A pool robot's roller brush scrubs the floor at 43 rpm from an axis 45 mm up. Its core is a cylinder 51 mm in diameter and 284 mm long, made of three equal lengths, and this part clothes a quarter of it, from a raised strip, 9.7 mm wide at its foot, to a seam with the next sheet. Along both edges the core's wall, 2 to 2.5 mm thick, has slots 21 mm wide, centred 23.7, 71 and 118.3 mm to either side of the middle. Measured round the core, they are open 2.1 mm beside the strip and 3.9 mm on the seam, where the next sheet's tabs share them. Each length has a gate mark on the seam, at its middle. Anything beyond 56 mm from the axis would touch bodywork. All bristles together may press on the floor with no more than 2.5 N, or the light robot loses its grip. Two go into each robot, 40,000 a year.

The press limit asks for something that bends, so I use soft TPE, 45 Shore A, with fins that reach 49 mm from the axis and fold over by 4 mm. They taper from 2 mm at the root to 1.6 mm at the tip, or 1.4 mm where it curls. I estimate 2 N for the whole brush, to be tested.

Four rows, 22.5° apart, hold eleven and ten fins in turn. The shift of half a pitch lets each row sweep the gaps of the last, 6 mm at the root and 8 mm at the tip. Some fins lean or curl, and the end fins of the last row run out to the sheet's ends.

The sheet is 1.8 mm thick and moulded to the core's curve, so it lies flat without glue. The outer rows stand 34° (at the seam) and 38° (at the strip) off the mould's draw, and only soft fins can flex out of that.

Twelve barbed tabs, 20 mm wide, snap through the slots. Three notches in the seam edge clear the gate marks.

The part in CadQuery (millimetres):

```python
"""Brush sheet."""

import math
import cadquery as cq

BRUSH_X, CORE_R, SHEET_T = 142, 25.5, 1.8
BRUSH_R = 49  # the soft fins scrub by bending over 4 on the floor
TAB_W = 20
TAB_R = 23
TAB_NOSE = 3.2
TAB_BARB = 0.8
CORES = 3
STRIP_W = 9
FIN_STEP, FIN_PITCH, FIN_ROOT_W, FIN_TIP_W, FIN_ROOT_T, FIN_TIP_T = 22.5, 26.5, 20.5, 18.5, 2, 1.4  # four of the brush's sixteen rows, of eleven and ten fins in turn
STRAIGHT = (0, 0, 0, BRUSH_R)
LEANING = (1.9, 0.95, 0, BRUSH_R)
CURLED = (0, 0, 6.5, 48)
SHEET_ROWS = [(11, [LEANING], False), (10, [STRAIGHT], False), (11, [CURLED, STRAIGHT], False), (10, [STRAIGHT], True)]
SHEET_TURN = 45
GATE_NOTCH = (7, 2.5)  # in the sheets' seam, over the gate of each core
CORE_L = 2 * BRUSH_X / CORES
SHEET_EDGE, SHEET_SEAM = STRIP_W / 2 + 0.6, 0.05


def rect(u0, u1, v0, v1):
    return [(u0, v0), (u1, v0), (u1, v1), (u0, v1)]


def prism(corners, start, end):
    """An outline (y, z) carried along x from start to end."""
    return cq.Workplane("YZ", origin=(start, 0, 0)).polyline(corners).close().extrude(end - start)


def fin(form, longer=0):
    """One fin, standing on +z; longer widens it toward +x."""
    root, middle, tip, high = form
    low, over = CORE_R + 0.6, high + 1
    line = [(-root, low, FIN_ROOT_T), (-middle, (low + over) / 2, (FIN_ROOT_T + FIN_TIP_T) / 2), (-tip, over, 1.1 * FIN_TIP_T)]
    curved = abs(root + tip - 2 * middle) > 0.1
    if not curved:
        del line[1]
    flanks = [(y - t / 2, z) for y, z, t in line] + [(y + t / 2, z) for y, z, t in reversed(line)]
    blade = prism(flanks, -FIN_PITCH, FIN_PITCH)
    if curved:
        blade = blade.edges("|X and (not <Z) and (not >Z)").fillet(18)
    face = [(-FIN_ROOT_W / 2, low), (FIN_ROOT_W / 2 + longer, low), (FIN_TIP_W / 2 + longer, high), (-FIN_TIP_W / 2, high)]
    front = (
        cq.Workplane("XZ", origin=(0, 12, 0))
        .polyline(face).close().extrude(24)
        .edges("|Y and >Z").fillet(1.2)
    )
    return blade.intersect(front)


def fin_row(count, forms, wide):
    """One row, standing on +z."""
    fins = [fin(forms[k % len(forms)]) for k in range(count)]
    if wide:
        fins[-1] = fin(forms[0], FIN_PITCH / 2 - 1.5)
        fins[0] = fins[-1].mirror("YZ")
    return [one.translate(((k - (count - 1) / 2) * FIN_PITCH, 0, 0)) for k, one in enumerate(fins)]


def tab_section(edge):
    """A barbed tab on a sheet's edge, which lies this far beside the axle: (along, across)."""
    high = edge + SHEET_T
    root, barb = (math.sqrt(r ** 2 - high ** 2) for r in (CORE_R + 0.6, TAB_R))
    return [(root, edge), (barb - TAB_NOSE, edge), (barb - TAB_NOSE, high - 0.6), (barb, high + TAB_BARB), (barb, high), (root, high)]


def quarter(corners, start, end):
    """A prism that is drawn between a core's strip on +y and the seam on +z, turned as the sheet is drawn."""
    return prism(corners, start, end).rotate((0, 0, 0), (1, 0, 0), SHEET_TURN)


top, end = CORE_R + SHEET_T, BRUSH_X - 0.2
edges = [(SHEET_SEAM, SHEET_EDGE), (CORE_R, SHEET_EDGE), (top, SHEET_EDGE + 0.5), (60, SHEET_EDGE + 0.5), (SHEET_SEAM, 90)]
tabs = tab_section(SHEET_EDGE), [(y, z) for z, y in tab_section(SHEET_SEAM)]
length, depth = GATE_NOTCH

fins = [
    one.rotate((0, 0, 0), (1, 0, 0), (k + 0.5) * FIN_STEP - SHEET_TURN).val()
    for k, row in enumerate(SHEET_ROWS)
    for one in fin_row(*row)
]
sheet = (
    cq.Workplane("YZ", origin=(-end, 0, 0))
    .circle(top).extrude(2 * end)
    .union(cq.Workplane("XY").newObject(fins))
    .cut(cq.Workplane("YZ", origin=(-end, 0, 0)).circle(CORE_R + 0.05).extrude(2 * end))
    .intersect(quarter(edges, -end, end))
)
for k in (-1, 0, 1):
    sheet = sheet.cut(quarter(rect(-1, depth, CORE_R - 1, top + 1), k * CORE_L - length / 2, k * CORE_L + length / 2))

places = [(k + 0.5) * CORE_L / 2 for k in range(-CORES, CORES)]
barbs = [quarter(tab, x - TAB_W / 2, x + TAB_W / 2).val() for tab in tabs for x in places]
sheet = sheet.union(cq.Workplane("XY").newObject(barbs))

result = sheet
```
